Spent grit in a blast cabinet falls into a four-sided hopper and slides to a neck, where it is picked up again. Design the left side of the hopper. Origin: neck's centre line, on the floor; x to the left, y rearward, z up.

- Outer wall: the stand's sheet and the chamber's sheet meet edge to edge at z 845, inner faces at x 533. Neither grit nor dust may leave by this seam
- Neck: upright tube, 70 square outside, top at z 393
- Front and rear hopper plates: inner faces run from y ±376 at z 826 to y ±35 at z 392
- A floor frame starts at z 860
- A sieve support 280 long is fixed to the slope at z 534 to 537
- Load: grit and sieve, 100 N
- Grit of 0.2 mm and coarser should slide down unaided
- 150 a year

Neck and wall leave 434 of fall over 496 of run, a slope of 41°. The valleys beside the front and rear plates come out at 36°, and some grit will stay there.

I make the side as one plate of 2 mm S235, laser cut with a single bend and powder coated after welding. The slope is 659 long and narrows from 750 to 70. Its edges meet those of the neighbouring plates on the inside only, which leaves an open groove outside for a dust-tight weld.

The bend turns the top into an upright lip 34 high, from z 826 to 860. It lies flat on the wall and covers the seam at 845, with 19 below it and 15 above. Sheets that only touch let dust through, so the lip is welded to the wall without a break along its top edge and both ends. A plate that ended at the slope would meet the wall on a bare edge and leave the seam open to the grit. The lip stops where the floor frame begins.

The model, in OpenSCAD:

```openscad
// Hopper left. The origin is on the wall's inner face, level with the neck's middle and 826 above the floor:
// x runs along the wall, y in towards the neck, z up.

$fn = 96;

W = 1070;
D = 760;
T = 2;
HOPPER_LIP = 860;
HOPPER_TOP = 826;
HOPPER_TIP = 392;
NECK = 70;
SIDE_RUN = (W - NECK) / 2 - T;
eps = 0.1;

// Points on an arc about c, from angle a to angle b.
function arc(c, r, a, b, steps = 16) =
    [for (i = [0:steps]) let (t = a + (b - a) * i / steps) c + r * [cos(t), sin(t)]];

// The angle through which the sheet bends from the slope to the upright lip.
function fold(run) = atan2(run - T, HOPPER_TOP - HOPPER_TIP);

// The section of the bent sheet, with a rolled inner radius of T.
module folded(run) {
    turn = 180 + fold(run);
    foot = [run, HOPPER_TIP - HOPPER_TOP];
    lip = HOPPER_LIP - HOPPER_TOP;
    centre = [2 * T, T * tan(fold(run) / 2)];

    polygon(concat(
        [foot],
        arc(centre, T, turn, 180),
        [[T, lip], [0, lip]],
        arc(centre, 2 * T, 180, turn),
        [foot + T * [cos(turn), sin(turn)]]
    ));
}

// The outer face of a hopper plate, about the middle of its lip's foot: y runs up the slope, z points out.
module hopper_face(run) {
    translate([0, T, 0])
        rotate([90 + fold(run), 0, 0])
            translate([0, 0, T])
                children();
}

// A trapezoid with an upright lip; neighbours meet at their inner edges.
module hopper_plate(half, run) {
    slant = norm([run - T, HOPPER_TOP - HOPPER_TIP]);

    difference() {
        rotate([90, 0, 90])
            linear_extrude(2 * (half - 1), center = true)
                folded(run);

        hopper_face(run)
            linear_extrude(4 * T, center = true)
                for (side = [-1, 1])
                    polygon([
                        [side * half, 0],
                        [side * half, -slant - eps],
                        [side * NECK / 2, -slant - eps],
                        [side * NECK / 2, -slant]
                    ]);
    }
}

hopper_plate(D / 2 - 2 * T, SIDE_RUN);
```
